The lower half of a two-cell battery case on a robot car. Datum: middle of the underside, z up, mm.
- Cells: 18.4 diameter, 65 to 70 long, along x at y = ±9.9, axes at z = 11.2. Users lift them out.
- Four metal clips, 9 wide with a 1.1 throat, ride on walls centred at x = 35.9 and -41.5, crowns at z = 16.2. Each has a 2.6 wide barb that must catch at z = 7. Cells press on them with up to 13 N, always.
- Slide switch, 6.6 × 12.7 × 6.4, glued into the +x end at y = 11.5, z = 12.3.
- A 2.9 × 1.4 twin lead leaves that end at y = -12, z = 4.4; a tie inside must not pull through.
- The lid's rim, 91 × 43, meets it at z = 15.5. Lid hooks catch under shoulders at x = ±42.7, z = 11.
- M3 screws to a flat deck at (±24, 0); 96 free along x, between the heads of the deck's corner screws.
- 5,000 a year.

So many small seats in one part call for a moulding. ABS at 1.5 mm is stiff enough and takes snaps. The outside edge is R1.8 and the inside R0.75, so the corners don't thicken much.

The lasting thrust is the hard part. Each clip wall is 1 mm at its top and about 1.7 mm at the floor. If only the floor held it, 13 N at 9.7 mm would give about 23 MPa at the narrower walls, too much for ABS over years. So each wall also joins the side of the box and is braced by a stay, with R0.4 where the wall meets the floor and the side. The stays' own corners are drawn sharp. The thrust pulls on the stay at y = 0, so its corners need R0.4 too before the tool is cut.

The barbs need windows and the lid needs shoulders that face down. Six openings through the floor form them all with plain steel blades, with no lifters in the tool. Their sides have 3 degrees of draft where steel shuts on steel.

Two ribs cradle the cells. The switch drops in from the rim with its knob in a notch, and the lead's hole is 3.8 mm, too small for its tie. One slide makes both.

Users put the cells back, the two lie opposite ways, and a plain floor wouldn't show which. So the floor has a raised + and − under the ends of each cell, 6 mm across and 0.3 high in the 0.5 mm that is free there: the + at the +x end for y = 9.9, and at the -x end for y = -9.9.

CAD program (CadQuery, mm):

```python
"""Battery box."""

import math
import cadquery as cq

M3_CLEAR = 3.3
BOX_L = 91
BOX_W = 43
BOX_H = 15.5
BOX_WALL = 1.5
BOX_CORNER = 2.5
DRAFT = 1
INSIDE_R, ROOT_R = BOX_WALL / 2, 0.4  # where floor and roof meet the walls, and at the roots of the bulkheads
SWITCH_Y = 11.5
SWITCH_Z = 12.3
LEAD_EXIT_Y = -12
LEAD_EXIT_Z = 4.4
LEAD_EXIT_D = 3.8
SWITCH_BODY = (6.6, 12.7, 6.4)
SWITCH_PITCH = 4.7
CELL_D = 18.4
CELL_Y = 9.9
CELL_Z = 11.2
BAY_X, CRADLE_X, BOX_SCREW_X, DIVIDER_X = -2.8, 14, 24, 29  # the bays give way to the switch
FIN_X, FIN_T, FIN_TOP, FIN_LUG, FIN_DRAFT, HOOK_WAY = 38.7, 1, 16.2, 1, 0.6, 3.8
BULKHEAD_DRAFT, CLIP_RISE = 1.2, 0.25  # a contact's crown is free on its bulkhead, and the taper spreads its legs by 0.4
SHUT_OFF = 3
LEDGE_X, LEDGE_Z, LEDGE_H, LEDGE_W = 42.7, 11, 2, 5
SNAP_BITE = 0.6
CONTACT_W = 9
BARB_W = 2.6
BARB_L = 3
BARB_Z = 4
MARK_X, MARK_L, MARK_W, MARK_H = 28, 6, 1, 0.3  # polarity marks, in the 0.5 between floor and cells


def rounded(width, length, radius):
    return cq.Sketch().rect(width, length).vertices().fillet(radius)


def row(count, pitch):
    return [(k - (count - 1) / 2) * pitch for k in range(count)]


def lean(height, angle=DRAFT):
    return height * math.tan(math.radians(angle))


def fin(x, y, z, draft=FIN_DRAFT):
    """A drafted rib over two spans, standing on z[0]; the spans hold at its free end z[1]."""
    (x0, x1), (y0, y1) = sorted(x), sorted(y)
    height = z[1] - z[0]
    grow = 2 * lean(height, draft)
    return (
        cq.Workplane("XY", origin=((x0 + x1) / 2, (y0 + y1) / 2, z[0]))
        .rect(x1 - x0 + grow, y1 - y0 + grow)
        .workplane(offset=height)
        .rect(x1 - x0, y1 - y0)
        .loft(ruled=True)
    )


def drafted_block(width, length, radius, depth):
    """A rounded block that hangs from the rim of the box and narrows toward its floor."""
    inset = lean(depth)
    floor = rounded(width - 2 * inset, length - 2 * inset, radius - inset)
    rim = rounded(width, length, radius).moved(cq.Location((0, 0, depth)))
    return cq.Workplane("XY", origin=(0, 0, BOX_H - depth)).placeSketch(floor, rim).loft(ruled=True)


def tub():
    """The shell of the box: its floor on z = 0, its rim at BOX_H."""
    shell = drafted_block(BOX_L, BOX_W, BOX_CORNER, BOX_H).faces("<Z").edges().fillet(1.8)
    cavity = (
        drafted_block(BOX_L - 2 * BOX_WALL, BOX_W - 2 * BOX_WALL, BOX_CORNER - BOX_WALL + 0.2, BOX_H - BOX_WALL)
        .faces("<Z").edges().fillet(INSIDE_R)
    )
    return shell.cut(cavity)


def wedge(profile, width, z):
    """An (x, z) profile across the middle of the box. It has its width at z[1], and widens toward z[0] by the shut-off draft."""
    root = width / 2 + lean(abs(z[1] - z[0]), SHUT_OFF)
    taper = (
        cq.Workplane("YZ")
        .polyline([(-root, z[0]), (root, z[0]), (width / 2, z[1]), (-width / 2, z[1])])
        .close()
        .extrude(BOX_L, both=True)
    )
    return cq.Workplane("XZ").polyline(profile).close().extrude(BOX_W, both=True).intersect(taper)


def bulkhead(x, y, start):
    """The wall that takes the thrust of the cell at y, from start off the middle of the box to its side."""
    side, top, way = BOX_W / 2 - BOX_WALL + 0.3, FIN_TOP + FIN_LUG, math.copysign(1, y)
    half = CONTACT_W / 2 + 0.3
    lug = [(half + 1.2, BOX_H), (half + 1.1, top), (half + 0.05, top), (half, FIN_TOP - CLIP_RISE)]
    edge = [(way * (start - 0.2), BOX_WALL), (way * side, BOX_WALL), (way * side, BOX_H), *[(y + way * d, z) for d, z in lug], *[(y - way * d, z) for d, z in reversed(lug)], (way * start, BOX_H)]
    wall = fin((x - FIN_T / 2, x + FIN_T / 2), (-BOX_W, BOX_W), (BOX_WALL, top), BULKHEAD_DRAFT)
    return wall.intersect(cq.Workplane("YZ", origin=(x, 0, 0)).polyline(edge).close().extrude(FIN_T, both=True))


def cut_floor_openings(body):
    """Up through the floor of the box: a pocket under each ledge, and a window in each bulkhead for its contact's barb.."""
    near, far = LEDGE_X - 0.3, LEDGE_X + SNAP_BITE + 0.4
    pocket = wedge([(near - lean(LEDGE_Z, SHUT_OFF), 0), (far + lean(LEDGE_Z), 0), (far, LEDGE_Z), (near, LEDGE_Z)], LEDGE_W, (0, LEDGE_Z))
    body = body.cut(pocket).cut(pocket.rotate((0, 0, 0), (0, 0, 1), 180))
    for x in row(2, 2 * FIN_X):
        for y in row(2, 2 * CELL_Y):
            body = body.cut(fin((BAY_X + x - 0.8, BAY_X + x + 0.8), (y - BARB_W / 2 - 0.5, y + BARB_W / 2 + 0.5), (0, BARB_Z + BARB_L + 0.2), SHUT_OFF))
    return body


def at_bulkhead_side(edge):
    """Whether an edge is one where a bulkhead runs into a side wall of the box."""
    c = edge.Center()
    off = min(abs(c.x - BAY_X - FIN_X), abs(c.x - BAY_X + FIN_X))
    return off < FIN_T and abs(c.y) > BOX_W / 2 - BOX_WALL - 1 and c.z < BOX_H - 1


side, end, top = BOX_W / 2 - BOX_WALL, BOX_L / 2 - BOX_WALL, LEDGE_Z + LEDGE_H
back = LEDGE_X + SNAP_BITE
ledge = wedge([(back, BOX_WALL), (end + 0.3, BOX_WALL), (end + 0.3, top), (LEDGE_X + 0.8, top), (LEDGE_X, LEDGE_Z + 0.8), (LEDGE_X, LEDGE_Z), (back, LEDGE_Z)],
              LEDGE_W - 2 * lean(LEDGE_H, SHUT_OFF), (0, top))
box = tub()

# bulkheads with their stays, cradles, the switch's seat and the ledges for the lid's hooks
for way, start in ((1, 0), (-1, HOOK_WAY)):
    for y in row(2, 2 * CELL_Y):
        box = box.union(bulkhead(BAY_X + way * FIN_X, y, start))
# the fillets run on along the floor
box = box.edges().filter(at_bulkhead_side).fillet(ROOT_R)

cells = (
    cq.Workplane("YZ", origin=(-CRADLE_X - 2, 0, 0))
    .pushPoints([(y, CELL_Z + 0.1) for y in row(2, 2 * CELL_Y)])
    .circle((CELL_D + 0.3) / 2)
    .extrude(2 * (CRADLE_X + 2))
)
for x in row(2, 2 * CRADLE_X):
    box = box.union(fin((x - 0.5, x + 0.5), (-side, side), (BOX_WALL, 6)).cut(cells))

box = box.union(fin((DIVIDER_X, BAY_X + FIN_X), (-0.45, 0.45), (BOX_WALL, BOX_H - 1)))
for s in (1, -1):
    box = box.union(fin((-end - 0.3, BAY_X - FIN_X), (s * (HOOK_WAY + 0.1), s * (HOOK_WAY + 1.1)), (BOX_WALL, BOX_H - 1)))
    seat_y = SWITCH_Y + s * SWITCH_PITCH / 2
    box = box.union(fin((end - 2.2, end + 0.3), (seat_y - 0.5, seat_y + 0.5), (BOX_WALL, SWITCH_Z - SWITCH_BODY[2] / 2)))
box = box.cut(cq.Workplane("XY").pushPoints([(-BOX_SCREW_X, 0), (BOX_SCREW_X, 0)]).circle(M3_CLEAR / 2).extrude(BOX_WALL))
box = box.union(ledge).union(ledge.rotate((0, 0, 0), (0, 0, 1), 180))

# a + and a - under the ends of each cell; the two cells lie opposite ways
for s in (1, -1):
    plus, minus, y, z = BAY_X + s * MARK_X, BAY_X - s * MARK_X, s * CELL_Y, (BOX_WALL - 0.3, BOX_WALL + MARK_H)
    for x in (plus, minus):
        box = box.union(fin((x - MARK_L / 2, x + MARK_L / 2), (y - MARK_W / 2, y + MARK_W / 2), z))
    box = box.union(fin((plus - MARK_W / 2, plus + MARK_W / 2), (y - MARK_L / 2, y + MARK_L / 2), z))

box = cut_floor_openings(box)
notch = [(SWITCH_Y - 3.6, SWITCH_Z - 1.8), (SWITCH_Y + 3.6, SWITCH_Z - 1.8), (SWITCH_Y + 3.8, BOX_H), (SWITCH_Y - 3.8, BOX_H)]
box = box.cut(cq.Workplane("YZ", origin=(end - 1, 0, 0)).polyline(notch).close().extrude(4))
box = box.cut(cq.Workplane("YZ", origin=(end - 1, LEAD_EXIT_Y, LEAD_EXIT_Z)).circle(LEAD_EXIT_D / 2).extrude(3))

result = box
```
